Two fixed gear axles in a small servo, each a hardened 2 mm h6 pin, have their upper ends held in a glass-filled nylon cover, and each needs a bush there: 60,000 a year. From the face of the cover's boss, the hole is 4.0 mm across and 2.1 mm deep, with a 0.2 mm chamfer at its mouth, and the axle reaches 1.9 mm into it; the boss is 6.4 mm across, and below it a steel pinion turning at up to 930 rpm may come to 0.4 mm from the boss and rub. The more heavily loaded axle pushes sideways with about 140 N at stall, and the cover is lowered over both axles at assembly.

In a bare hole the 2 mm pin would bear on 1.7 mm and put just over 40 MPa on the nylon, not much more than through a bush. What calls for the bush is the pinion, which needs something harder than nylon to rub on. A turned brass bush gives it that.

It is 1.8 mm long, with a 0.3 mm flange 5 mm across. The flange takes the pinion's end and leaves it 0.1 mm of play. The body, 1.5 mm long, is knurled to 4.04 mm and pressed into the 4.0 mm hole, tip first, with a 0.3 mm lead-in. Less that and the chamfer of the hole, 1.0 mm of its length bears, and 140 N puts 35 MPa on the nylon. Glass-filled nylon breaks at about 100 MPa even when moist, so it stands a stall.

The axle doesn't turn, so the bore needs no running clearance. I ream it to 2.00 mm, a push fit on an h6 pin that adds next to nothing to the play of the gears. Both mouths are chamfered 0.1 mm to help the cover find the axles. C360 is chosen because it turns and reams cleanly in small sizes.

The model, in CadQuery:

```python
"""Cover bush."""

import cadquery as cq

LEAD_IN = 0.3
EDGE = 0.1
AXLE_D = 2  # the h6 pin
CLOSE_BORE = AXLE_D
BUSH_D = 4.04
BUSH_L = 1.8
BUSH_FLANGE_D = 5
BUSH_FLANGE_T = 0.3


def bore_profile(d, z0, z1, mouth=EDGE):
    """A through hole with both mouths chamfered, from the top down."""
    return [(d / 2 + mouth, z1), (d / 2, z1 - mouth), (d / 2, z0 + mouth), (d / 2 + mouth, z0)]


def bush_profile():
    """A flanged bush, from the flange's face at z = 0."""
    return [(BUSH_FLANGE_D / 2, 0), (BUSH_FLANGE_D / 2, BUSH_FLANGE_T), (BUSH_D / 2, BUSH_FLANGE_T), (BUSH_D / 2, BUSH_L - LEAD_IN), (BUSH_D / 2 - EDGE, BUSH_L)]


bore = CLOSE_BORE

result = (
    cq.Workplane("XZ")
    .polyline(bush_profile() + bore_profile(bore, 0, BUSH_L))
    .close()
    .revolve(360, (0, 0, 0), (0, 1, 0))
)
```
